A glass instrument sphere floats on rubber hoses inside a plastic housing. The hoses carry its weight but let it turn. This part sits under the sphere and fixes its heading.

Datum: the sphere's centre, y along the part, z up.

- Sphere: 216 mm outside radius. At full depth it shrinks by up to 0.8 %, and nothing may strain the glass.
- Housing floor: flat, at z = −243, with two holes of 12.3 mm at y = −76 and y = 66.
- Two pins, 12 mm in diameter and 44 mm long, must stand 24 mm out of this part into those holes.
- The sphere may sink a few millimetres on its hoses without the part touching the floor.
- Drain holes, 12 mm wide, lie 32 mm either side of the centre line and must stay open.
- Cable tugs: 50 N at the sphere's surface.
- Sea water, non-magnetic, 24 a year.

The tug gives 50 × 0.216 = 11 N·m, or 76 N on each pin over their 142 mm spacing, so a bonded plastic bar is strong enough. PVC bonds well and is milled from 20 mm sheet in one outline.

The top is hollowed to a radius of 218 mm. That leaves 2 mm for an elastic adhesive, which follows the glass as it shrinks; a hard bond would strain it. The sole lies at z = −239, 4 mm above the floor.

The bar is only 21 mm high in the middle but 31 to 35 mm at the pins, where there is room for sockets 20 mm deep. These are 12.1 mm wide, to leave a film of glue. At 180 mm long, the bar reaches past both pins. Its 20 mm width leaves the drains free.

The pins' 0.3 mm of play allows 0.12° of turn either way. Their unequal distances from the middle prevent fitting the sphere back to front.

The model, in build123d:

```python
"""Keel, with x along it and y up. The sphere's centre is at (0, 0, KEEL_T / 2)."""

from build123d import *

HAT_H = 243
GLASS_R = 216
GLUE = 0.1
KEEL_L, KEEL_T, KEEL_SOLE, KEEL_CORNER_R = 180, 20, 4 - HAT_H, 3
KEEL_PIN_D = 12
KEEL_PIN_DEPTH = 20
KEEL_PIN_Y = (-76, 66)
BED_T = 2  # elastic: at full depth the glass over the keel shrinks 0.7 toward the middle at each end
POINT = 0.3  # height of a drill's point, in diameters
FRONT = (0, -1, 0)


def facing(point, way, x=None):
    """The place at a point whose z axis looks that way."""
    return Location(Plane(origin=point, x_dir=x, z_dir=way))


def turned(*profile, mode=Mode.ADD):
    """Revolves a profile of (radius, z) corners about Z."""
    with BuildSketch(Plane.XZ) as section:
        Polygon(*profile, align=None)
    return revolve(section.sketch, axis=Axis.Z, mode=mode)


def blind_hole(diameter, depth):
    """What a twist drill takes out, from z = 0 downward."""
    with BuildPart() as hole:
        turned((0, 0), (0, -depth - POINT * diameter), (diameter / 2, -depth), (diameter / 2, 0))
    return hole.part


KEEL_PIN_SEATS = [facing((y, KEEL_SOLE, KEEL_T / 2), FRONT) for y in KEEL_PIN_Y]


def keel_outline():
    """About the sphere's centre, with x along the keel and y up."""
    with BuildSketch() as outline:
        with Locations((0, KEEL_SOLE)):
            Rectangle(KEEL_L, GLASS_R / 2, align=(Align.CENTER, Align.MIN))
        Circle(GLASS_R + BED_T, mode=Mode.SUBTRACT)
        fillet(outline.vertices().group_by(Axis.Y)[0], KEEL_CORNER_R)
    return outline.sketch


outline, socket = keel_outline(), blind_hole(KEEL_PIN_D + GLUE, KEEL_PIN_DEPTH)
with BuildPart() as keel:
    extrude(outline, amount=KEEL_T)
    with Locations(*KEEL_PIN_SEATS):
        add(socket, mode=Mode.SUBTRACT)

result = keel.part
```
